In a sprue picker an air cylinder swings the arm by pushing on a pin, which is clamped in a slotted steel plate. This part keeps the cylinder's bearings at their distance from the plate.

Datum: the plate's face, on the pin's axis.
- Plate: a band 32 mm wide with a 10.5 mm slot along its middle. The pin can be moved along the slot.
- Pin: 10 mm thick, with a nut at its end that clamps the whole stack.
- Bearing: its inner ring, 10 mm bore and 16.4 mm outside, starts at 21 mm.
- The cylinder's rod eye swings round the bearing. Its face is at 17 mm, and the hole in it is 24 mm wide.
- Load: 1.57 kN across the pin, 30 mm from the plate, from any side.
- Quantity: 300 a year.

The thrust bends the stack with 1.57 kN × 30 mm = 47 N·m, and the stack must not tip on the plate. The wider the foot, the less clamping that takes. A 30 mm foot just fits the 32 mm band. With the thrust along the slot it takes at least 3.5 kN to keep the cone from tipping over its edge; a plain 16 mm sleeve would need 7.8 kN.

The other end has to be small: 16 mm, so that it touches only the bearing's inner ring. It also has to pass into the rod eye's 24 mm hole, where the cone is down to 19 mm. A straight taper from a 3 mm rim joins the two.

The length is 21 mm, and the 10.2 mm bore slides over the pin. It is turned from C45 bar, parted off and faced, so both ends are parallel, then zinc plated.

The model, in FreeCAD:

```python
"""Pin cone."""

import FreeCAD as App
import Part
from FreeCAD import Vector

Z = Vector(0, 0, 1)
BEARINGS = {"6205": (25, 52, 15, 33.6), "6200": (10, 30, 9, 16.4), "6001": (12, 28, 8, 17.1), "6901": (12, 24, 6, 15.8), "6008": (40, 68, 15, 49.2)}  # bore, outside, width, inner ring
ANGLE_X = 78
ANGLE_T = 8
CONE_BORE = 10.2
HUB_X = (ANGLE_X + ANGLE_T, 118)
SWING_CYLINDER_X = 116


def disc(d, z0, z1):
    return Part.makeCylinder(d / 2, z1 - z0, Vector(0, 0, z0))


def turned(contour):
    """Revolves a contour about Z."""
    points = [Vector(0, 0, contour[0][1])]
    points += [Vector(d / 2, 0, z) for d, z in contour]
    points += [Vector(0, 0, contour[-1][1]), points[0]]
    return Part.Face(Part.makePolygon(points)).revolve(Vector(0, 0, 0), Z, 360)


CONE_LONG = SWING_CYLINDER_X - BEARINGS["6200"][2] - HUB_X[0]
PIN_CONE = [(29, 0), (30, 0.5), (30, 3), (16, CONE_LONG)]

cone = turned(PIN_CONE).cut(disc(CONE_BORE, 0, CONE_LONG))

result = cone
Part.show(result)
```
